This pinion turns the yoke of an antenna positioner. All heights are from the reducer's mounting face.

It sits on the reducer's 14 mm shaft, which ends at 35 mm and has a 5 × 5 × 20 mm key centred at 22 mm. It drives a steel gear of 120 teeth, module 1.5, 20° pressure angle, whose teeth lie from 20 to 30 mm. The axes are 105 mm apart and the ratio is 6:1.

The drive goes in from below with the pinion already on, through a hole that leaves 17.5 mm of radius round the shaft. The reducer's boss ends at 5 mm, and the roof above is at 38 mm.

Torque is 5 N·m, 8.3 N·m at peak, in both directions at 30 rpm. It is greased and indoors. We build 40 a year, one pinion in each.

Ratio and centre distance settle the teeth: 20 of module 1.5. Their tips are 33 mm across, so 1 mm stays free all round as the drive goes in.

At peak the tooth force is 8.3/0.015 = 553 N. Over the 10 mm of contact that bends the tooth root with about 115 MPa, which tempered 42CrMo4 bears without hardening after hobbing.

The teeth are 14 mm wide and overlap the gear by 1 mm below and 3 mm above, so height errors don't shorten the contact. A 25 mm hub below them carries an M4 set screw, a quarter turn from the key, that keeps the pinion from creeping along the shaft.

A tooth stands over the keyway, and at least 3.5 mm of steel remains between keyway and tooth root. The keyway runs right through, so it can be broached.

The model, in FreeCAD:

```python
"""Azimuth pinion. z = 0 is the hub's lower end, 6 mm above the reducer's mounting face."""

import math
import FreeCAD as App
import Part
from FreeCAD import Vector


def polar(radius, angle):
    return radius * math.cos(math.radians(angle)), radius * math.sin(math.radians(angle))


lead_in = 0.5
reducer_shaft = 14
small_key = (5, 5, 20)
small_keyway = 9.3
azimuth_module = 1.5
pinion_teeth = 20
backlash = 0.08
pinion_hub = 13
pinion_l = 27
pinion_screw = 9
hub_d = 25


def teeth_outline(module, teeth, z=0):
    """20 degree involute teeth, one of them on +X."""
    pitch, alpha = module * teeth / 2, math.radians(20)
    base, root, tip = pitch * math.cos(alpha), pitch - 1.25 * module, pitch + module
    edges = []

    def flank(r, side, k):
        roll = math.acos(min(base / r, 1))
        half = math.pi / 2 / teeth - backlash / 2 / pitch - math.tan(roll) + roll + math.tan(alpha) - alpha
        return Vector(*polar(r, 360 * k / teeth + side * math.degrees(half)), z)

    middle = (base + pitch) / 2 + 0.3 * module
    for k in range(teeth):
        edges += [
            Part.LineSegment(flank(root, -1, k), flank(base, -1, k)).toShape(),
            Part.Arc(flank(base, -1, k), flank(middle, -1, k), flank(tip, -1, k)).toShape(),
            Part.LineSegment(flank(tip, -1, k), flank(tip, 1, k)).toShape(),
            Part.Arc(flank(tip, 1, k), flank(middle, 1, k), flank(base, 1, k)).toShape(),
            Part.LineSegment(flank(base, 1, k), flank(root, 1, k)).toShape(),
            Part.LineSegment(flank(root, 1, k), flank(root, -1, k + 1)).toShape(),
        ]
    return Part.Face(Part.Wire(edges))


teeth = teeth_outline(azimuth_module, pinion_teeth, pinion_hub).extrude(Vector(0, 0, pinion_l - pinion_hub))

# The hub runs on into the toothed part.
hub = Part.makeCylinder(hub_d / 2, pinion_hub + 1)
hub = hub.makeChamfer(lead_in, [e for e in hub.Edges if e.CenterOfMass.z < 0.01])
part = teeth.fuse(hub).removeSplitter()

# Bore, chamfered at both ends
part = part.cut(Part.makeCylinder(reducer_shaft / 2, pinion_l))
bore_edges = [e for e in part.Edges
              if type(e.Curve) == Part.Circle and abs(e.Length - math.pi * reducer_shaft) < 0.01]
part = part.makeChamfer(lead_in, bore_edges)

# Keyway
part = part.cut(Part.makeBox(small_keyway, small_key[0], pinion_l, Vector(0, -small_key[0] / 2, 0)))

# Screw hole, from the bore out through the +Y side of the hub
part = part.cut(Part.makeCylinder(4 / 2, hub_d / 2 + 1, Vector(0, 0, pinion_screw), Vector(0, 1, 0)))

result = part
Part.show(result)
```
